On our welding robot the hand folds back until it nearly touches the neck of the wrist. We need an end stop there, one above the neck and one below, so 6,000 a year.

Take the flat milled on the neck as datum. A straight shoulder, about 5 mm high, closes its back end and lies 152 mm behind the joint's axis. The shoulder is straight for 54 mm. The flat is 53 mm wide 15 mm ahead of it, and 33 mm wide 30 mm ahead.

The hand works up to 125°. At 126.5° its milled land lies parallel to the flat, 8 mm above it, and covers the zone from about 7 to 30 mm ahead of the shoulder. Other metal parts would meet at about 128°.

The drive can push with 3,000 Nm. This happens on a wrong zero or a careless jog, not in normal work. Expect grease, dust and weld spatter.

The stop should touch at 126.5°, so it is 8 mm thick and leaves over 3 mm free at 125°. The load's centre lies about 135 mm from the axis: 3,000 Nm / 0.135 m = 22 kN.

Steel that thick would pass this on as a blow, and soft rubber would let the metal parts meet. I choose polyurethane of 92 Shore A. A pad 28 mm long and 40 mm wide gives the land about 830 mm² to press on, so it sees 27 MPa. I estimate that it gives 2 mm, or 0.9°, which stops the hand near 127.4°; this needs a test.

The flat narrows to 37 mm at the pad's front edge, where square corners would overhang. A radius of 6 mm keeps them on the flat, and with the same radius on all four, either long edge can face the shoulder.

A flat shape of constant thickness can be cut from sheet with a steel-rule die, which costs far less than a mould. It has no holes: the load presses it onto the flat and toward the shoulder, so adhesive is enough to keep it in place.

The part in OpenSCAD (millimetres):

```openscad
// Wrist buffer.

$fn = 96;

WRIST_BUFFER_LONG = 28;
WRIST_BUFFER_WIDE = 40;
WRIST_BUFFER_THICK = 8;
WRIST_BUFFER_ROUND = 6;

module box(x0, x1, y0, y1, r = 0) {
    offset(r = r)
        translate([x0 + r, y0 + r])
            square([x1 - x0 - 2 * r, y1 - y0 - 2 * r]);
}

linear_extrude(height = WRIST_BUFFER_THICK)
    box(0, WRIST_BUFFER_LONG, -WRIST_BUFFER_WIDE / 2, WRIST_BUFFER_WIDE / 2, WRIST_BUFFER_ROUND);
```
